On the far side of a robot's shoulder, this hollow journal joins the upper arm's hub to a support bearing and lets motor and cables through. From the hub's seat, which has a 116 mm bore in a 12 mm flange, eight M5 threads on a 129 mm circle, one of them in line with the cable bundle, and a 146 mm recess round it, the bearing (100 mm bore, 13 mm wide) lies 12 to 25 mm out, and the fixed cheek that holds it starts at 12 mm; a cable guide is screwed to the outer end by four M3 on a radius of 43 mm, at 35 and 90 degrees to each side of the bundle; the bundle, 13.4 × 16.4 mm, passes 37 mm from the axis, and two 14 mm motor sockets reach the outer end 14 mm toward the bundle and 34 mm to each side. The bearing puts up to 1.8 kN on it radially; make 300 a year, removable for service.

The journal must run true to the hub, so pilot and journal are turned from one piece of 6061.

The pilot is 4 mm long and 0.03 mm larger than the hub's bore. Its screws draw it in, and it centres without play. The flange is 145 mm across and 9.5 mm thick. It carries eight M5 screws on a 129 mm circle, with sunk heads, and two threads for jack screws that push the tight pilot out again.

The journal is 0.02 mm over the bearing's 100 mm. A 92 mm bore leaves it 4 mm of wall and gives the sockets room: their outer edge lies at √(14² + 34²) + 7 = 44 mm. The 1.8 kN over 100 × 13 mm is 1.4 MPa.

A lip, 6 mm thick, stands inside the outer end for the guide's screws. It is cut away for the bundle, 20 × 17 mm, and by two 17 mm holes for the sockets and their plugs.

The model, in build123d:

```python
"""Shoulder trunnion. The hub's seat is z = 60, and the outer end faces +z."""

import math
from typing import NamedTuple
from build123d import *

LEAD = 0.5
PRESS = 0.02
PILOT_GRIP = 0.03  # interference of adapter and trunnion in a hub: their screws draw them in, and they centre anywhere in the bores' band of 0.04
PITCH = {2.5: 0.45, 3: 0.5, 4: 0.7, 5: 0.8, 6: 1, 8: 1.25, 12: 1, 16: 1.5}
CLEARANCE = {3: 3.4, 4: 4.5, 5: 5.5, 6: 6.6}
COUNTERBORE = {3: 6.5, 4: 8, 5: 10, 6: 11}
KEYWAY = {19: (6, 2.8), 14: (5, 2.3)}  # DIN 6885: width, and depth in the hub


class Motor(NamedTuple):
    """An AC servo motor with brake and absolute encoder. Its face is z = 0 and its shaft points to +z."""
    frame: float
    pilot: float
    circle: float
    screw: int
    shaft: float
    reach: float
    flange: float
    stator: float
    brake: float
    brake_size: float
    encoder: float
    encoder_d: float
    socket: tuple  # the encoder's, across and out from the axis; the power socket mirrors it
    outlet: str  # where the sockets are: on the "brake", at the "rear" end, on the stator's "side", or on the encoder's "cap"

    @property
    def small(self):
        return self.frame == 40


class Gear(NamedTuple):
    """A strain wave reducer with its output bearing. Its seat is z = 0 and its output faces +z."""
    outer: float
    ring: float
    circle: float
    count: int
    out_d: float
    out_high: float
    out_circle: float
    out_count: int
    screw: int
    teeth_d: float
    bore: float
    shaft: float = 0  # of a hollow unit: its input shaft, how far that stands out, and the rear cover
    tail: float = 0
    cover_d: float = 0
    cover: float = 0
    out_screw: int = 0  # where it differs from the ring's

    @property
    def high(self):
        return self.ring + self.out_high

    @property
    def quill(self):
        """The outside of the keyed quill that takes a motor's shaft, runs in both covers and stands out into the adapter's seal."""
        return self.bore + 11 if self.bore in KEYWAY and not self.shaft else 0


class Loop(NamedTuple):
    """The room in which the harness follows a forked joint, in x and z from its axis: a tray on the far cheek, and a horn on the trunnion."""
    lean: float  # the way from the axis to the passage beside the motor, from +x toward +z
    out: float  # the passage's middle from the axis
    deep: float  # of the bundle, along the axis
    horn_d: float
    window: tuple  # where the bundle comes through the cheek, and its heading into the tray
    heading: float
    head_r: float  # the tray's round end
    flares: tuple  # how far its two sides run on from the throat, and the radius with which they then turn away; left, then right
    rim: tuple  # its other corners and their radii, from left to right
    ears: tuple

    @property
    def throat(self):
        return self.window[0] + DIVE * cos(self.heading), self.window[1] + DIVE * sin(self.heading)


class Fork(NamedTuple):
    """A forked joint along y: reducer in the near cheek, adapter and motor in the hub, trunnion in the far cheek."""
    gear: Gear
    motor: Motor
    gap: float
    seat: float
    adapter_d: float
    adapter_circle: float
    adapter_pilot: float
    adapter_front: float
    adapter_rim: float  # where the heads of its screws bear
    near_shoulder: float
    motor_face: float
    trunnion_d: float
    trunnion_circle: float
    trunnion_pilot: float
    far_shoulder: float
    passage: float
    bearing: tuple
    seal: tuple
    cord: float
    motor_turn: float
    loop: Loop

    @property
    def hub(self):
        return self.gap - 2

    @property
    def end(self):
        return self.gap + self.bearing[2]

    @property
    def cheek_face(self):
        return self.end + HORN - TRAY


MOTOR_750 = Motor(80, 70, 90, 5, 19, 35, 8, 68, 32, 56, 25, 56, (-9.5, 37), "brake")
MOTOR_750_REAR = MOTOR_750._replace(socket=(34, 14), outlet="rear")
GEAR_2 = Gear(142, 25, 132, 12, 110, 17, 100, 16, 5, 80, 19)
BUNDLE = 13.4
DIVE = 18.6
TRAY = 1.5
HORN = 3.5
HORN_SCREWS = (-90, -35, 35, 90)
TRUNNION_LIP = (7.5, 6)
SHOULDER_LOOP = Loop(112.5, 37, 21.9, 106, (22.8, -128.5), 5, 58, ((19, 20), (40, 42)),
                     ((59.5, -77, 20), (-8, -70, 20), (-40, -38, 0), (43, 37, 0), (73, 6, 30), (81.5, -45, 60)), ((47, -103), (66, -137), (-40, -56)))
SHOULDER = Fork(GEAR_2, MOTOR_750_REAR, 72, -98, 161, 151, 138, -62, -62, -53, -44, 145, 129, 116, 60, 92, (100, 125, 13), (GEAR_2.quill, 40, 5), 2, 22.5, SHOULDER_LOOP)
TRUNNION_SCREWS = 8
WAYS = {"+X": (1, 0, 0), "-X": (-1, 0, 0), "+Y": (0, 1, 0), "-Y": (0, -1, 0), "+Z": (0, 0, 1), "-Z": (0, 0, -1)}
CUT = Mode.SUBTRACT


def sin(angle):
    return math.sin(math.radians(angle))


def cos(angle):
    return math.cos(math.radians(angle))


def facing(way, at=(0, 0, 0), turn=0):
    """The plane at a place that looks along one of the six ways."""
    x = Vector(0, 1, 0) if way[1] == "X" else Vector(1, 0, 0)
    return Plane(at, x_dir=x.rotate(Axis((0, 0, 0), WAYS[way]), turn), z_dir=WAYS[way])


def ring(way, centre, circle, count, start=None):
    """Places on a bolt circle; unless a start is given they straddle the centre lines."""
    plane, start = facing(way, centre), 180 / count if start is None else start
    return [plane.from_local_coords((circle / 2 * cos(start + 360 * k / count), circle / 2 * sin(start + 360 * k / count))) for k in range(count)]


class Holes(NamedTuple):
    """Like holes whose mouths look along way. A blind tapped or reamed hole is drilled a little deeper."""
    name: str
    way: str
    spots: list
    d: float
    depth: float
    kind: str = "drill"
    through: bool = True
    sink: tuple = ()  # a counterbore's diameter, depth and run-in above the mouth, or a countersink's diameter

    @property
    def drill_d(self):
        return {"tap": self.d - PITCH.get(self.d, 0), "ream": round(self.d) - 0.2}.get(self.kind, self.d)

    @property
    def drill_depth(self):
        return self.depth + (0 if self.through else {"tap": 2 * PITCH.get(self.d, 0), "ream": 1}.get(self.kind, 0))


class Cut(NamedTuple):
    """A machined face, pocket or bore that is open along way: its floor's centre, a diameter or (width, length, corner), and its height."""
    name: str
    way: str
    at: tuple
    size: object
    high: float
    fit: bool = False
    island: tuple = ()  # what stays standing in it: a size, and how far off its centre


def tapped(name, way, spots, d, depth, through=False):
    return Holes(name, way, spots, d, depth, "tap", through)


def cleared(name, way, spots, d, depth, sunk=0, run_in=0):
    """Clearance holes for screws of size d, counterbored where sunk or run_in is given."""
    return Holes(name, way, spots, CLEARANCE[d], depth, sink=(COUNTERBORE[d], sunk, run_in) if sunk or run_in else ())


def spun(profile):
    """The solid that a half section of (diameter, height) points sweeps about z."""
    return Solid.revolve(Face(Wire.make_polygon([(d / 2, 0, z) for d, z in profile])), 360, Axis.Z)


def turn(profile, way="+Z", at=(0, 0, 0), mode=Mode.ADD):
    add(facing(way, at) * spun(profile), mode=mode)


def rounded(size):
    """A circle, or a rectangle with round corners, as a face about the origin."""
    with BuildSketch(mode=Mode.PRIVATE) as sketch:
        RectangleRounded(*size) if isinstance(size, tuple) else Circle(size / 2)
    return sketch.sketch.face()


def hole_shape(holes):
    d, bottom = holes.d, -holes.drill_depth
    if len(holes.sink) == 3:
        mouth = [(0, holes.sink[2]), (holes.sink[0], holes.sink[2]), (holes.sink[0], -holes.sink[1]), (d, -holes.sink[1])]
    else:
        mouth = [(0, 0), (holes.sink[0], 0), (d, (d - holes.sink[0]) / 2)] if holes.sink else [(0, 0), (d, 0)]
    if holes.through:
        return spun([*mouth, (d, bottom), (0, bottom)])
    pilot = [(holes.drill_d, -holes.depth), (holes.drill_d, bottom)] if holes.kind != "drill" else []
    return spun([*mouth, (d, -holes.depth), *pilot, (0, bottom - holes.drill_d / 2 * math.tan(math.radians(20)))])


def cut_shape(cut):
    if cut.fit:
        return spun([(0, 0), (cut.size, 0), (cut.size, cut.high - LEAD), (cut.size + 2 * LEAD, cut.high), (0, cut.high)])
    floor = rounded(cut.size)
    return Solid.extrude((floor - Pos(*cut.island[1]) * rounded(cut.island[0])).face() if cut.island else floor, (0, 0, cut.high))


def machine(features):
    """Takes faces, pockets, bores and holes out of the part in hand."""
    for feature in features:
        if isinstance(feature, Cut):
            add(facing(feature.way, feature.at) * cut_shape(feature), mode=CUT)
        else:
            add([facing(feature.way, at, 17) * hole_shape(feature) for at in feature.spots], mode=CUT)


def broken(profile, *at, size=LEAD):
    """A half section with a 45 degree lead-in at the points with these numbers."""
    out = []
    for k, point in enumerate(profile):
        for other in (profile[k - 1], profile[(k + 1) % len(profile)]) if k in at else (point,):
            share = size / math.hypot((other[0] - point[0]) / 2, other[1] - point[1]) if k in at else 0
            out.append((point[0] + share * (other[0] - point[0]), point[1] + share * (other[1] - point[1])))
    return out


def trunnion_profile(j):
    """A lip inside its outer end carries the horn."""
    top, bore, pilot, inner = j.hub - 0.5, j.bearing[0], j.trunnion_pilot + PILOT_GRIP, j.far_shoulder - 4
    lip, under = j.passage - 2 * TRUNNION_LIP[0], j.end - TRUNNION_LIP[1]
    return broken([(j.passage, inner), (pilot, inner), (pilot, j.far_shoulder), (j.trunnion_d, j.far_shoulder), (j.trunnion_d, top), (bore + 6, top), (bore + 6, j.gap),
                   (bore + PRESS, j.gap), (bore + PRESS, j.end), (lip, j.end), (lip, under), (j.passage, under)], 0, 1, 4, 8, 9, size=1)


def horn_spots(j, level):
    return [Vector((j.passage / 2 - 3) * cos(angle), (j.passage / 2 - 3) * sin(angle), level) for angle in HORN_SCREWS]


def socket_ways(j, level):
    """Where a motor's rear sockets come up through the trunnion's lip and the horn."""
    return [Vector(j.motor.socket[1], s * j.motor.socket[0], level) for s in (-1, 1) if j.motor.outlet == "rear"]


def trunnion_cuts(j):
    """Its x axis points to the harness's passage. Two jack screws lift it out of the hub."""
    top, size, deep, start = (0, 0, j.hub - 0.5), j.gear.screw, TRUNNION_LIP[1] + 1, j.loop.lean
    flange = j.hub - 0.5 - j.far_shoulder
    return [Cut("harness way", "+Z", (j.passage / 2 - 10.5, 0, j.end - deep), (20, BUNDLE + 3.6, 5), deep),
            *(Cut("socket way", "+Z", spot, ROUND_PLUG[0] + 3, deep) for spot in socket_ways(j, j.end - deep)),
            cleared("hub screws", "+Z", ring("+Z", top, j.trunnion_circle, TRUNNION_SCREWS, start + 180 / TRUNNION_SCREWS), size, flange, size + 0.5),
            tapped("jack screws", "+Z", ring("+Z", top, j.trunnion_circle, 2, start), size, flange, True),
            tapped("horn screws", "+Z", horn_spots(j, j.end), 3, TRUNNION_LIP[1], True)]


ROUND_PLUG = (14, 24)
profile = trunnion_profile(SHOULDER)
features = trunnion_cuts(SHOULDER)
grooves = ()

with BuildPart() as part:
    with BuildSketch(Plane.XZ):
        Polygon(*[(d / 2, z) for d, z in profile], align=None)
    revolve(axis=Axis.Z)
    for groove in grooves:
        turn(groove, mode=CUT)
    machine(features)

result = part.part
```
